- Two of these carry a roller that guides a winch cable out through a steel front plate.
- Datum: the roller's axis, 33 mm behind the plate.
- Roller: 60 mm in diameter, 29 mm wide, on an M8 bolt. The pieces stand 30 mm apart, inside to inside.
- In the plate, between the two, is a slot 28 mm wide. M5 nuts sit on the plate's back, their undersides 18 mm above the datum.
- With the cable at its greatest pull of 850 N, the roller is pressed down with 170 N and pushed sideways with about 31 N.
- Splashed with slurry.
- 360 a year.

The forces are small, so handling, welding and the bolt decide the sizes. I use 4 mm S235, laser cut and welded on edge to the front plate.

Each lug takes 85 N downwards at 33 mm, which its 37 mm high root hardly notices. The side push matters more, as it bends the plate across its thickness. Even if one lug takes all of it, 31 N × 33 mm over 37 × 4²/6 gives 10 MPa.

Above the axis the lug stops at 12 mm, which leaves 6 mm to the nuts. Below, it deepens from 12 to 25 mm towards the plate, where the downward load bends it most. The 9 mm hole clears the M8 bolt and has 7.5 mm of steel behind it, at the free end. Two 10 mm corner radii finish the free end.

The model, in build123d:

```python
"""Fairlead lug."""

from functools import cache
from math import acos, sin, tan
from build123d import *

CLEAR = {3: 3.4, 4: 4.5, 5: 5.5, 6: 6.6, 8: 9, 10: 11, 12: 13.5}  # clearance holes by thread
OUTER_Y = (-530, 44)
FAIRLEAD_Y = -497
FAIRLEAD_T = 4
CUT = Mode.SUBTRACT


def outline(points, r=0, mode=Mode.ADD):
    """A polygon in the open sketch. A point's third number, or else r, rounds that corner."""
    spots, runs = [Vector(*p[:2]) for p in points], []
    for k, (point, spot) in enumerate(zip(points, spots)):
        radius = point[2] if len(point) > 2 else r
        back, on = (spots[k - 1] - spot).normalized(), (spots[(k + 1) % len(spots)] - spot).normalized()
        half = acos(max(-1, min(1, back.dot(on)))) / 2
        runs.append([spot + back * (radius / tan(half)), spot + (back + on).normalized() * (radius / sin(half) - radius),
                     spot + on * (radius / tan(half))] if radius else [spot])
    edges = []
    for last, run in zip([runs[-1], *runs], runs):
        if (run[0] - last[-1]).length > 1e-6:
            edges.append(Edge.make_line(last[-1], run[0]))
        if len(run) == 3:
            edges.append(Edge.make_three_point_arc(*run))
    make_face(edges, mode=mode)


@cache
def make_fairlead_lug():
    """Measured from the roller's axis"""
    face = OUTER_Y[0] - FAIRLEAD_Y
    with BuildPart() as lug:
        with BuildSketch(Plane.YZ):
            outline([(face, -25), (12, -12, 10), (12, 12, 10), (face, 12)])
            Circle(CLEAR[8] / 2, mode=CUT)
        extrude(amount=FAIRLEAD_T / 2, both=True)
    return lug.part


result = make_fairlead_lug()
```
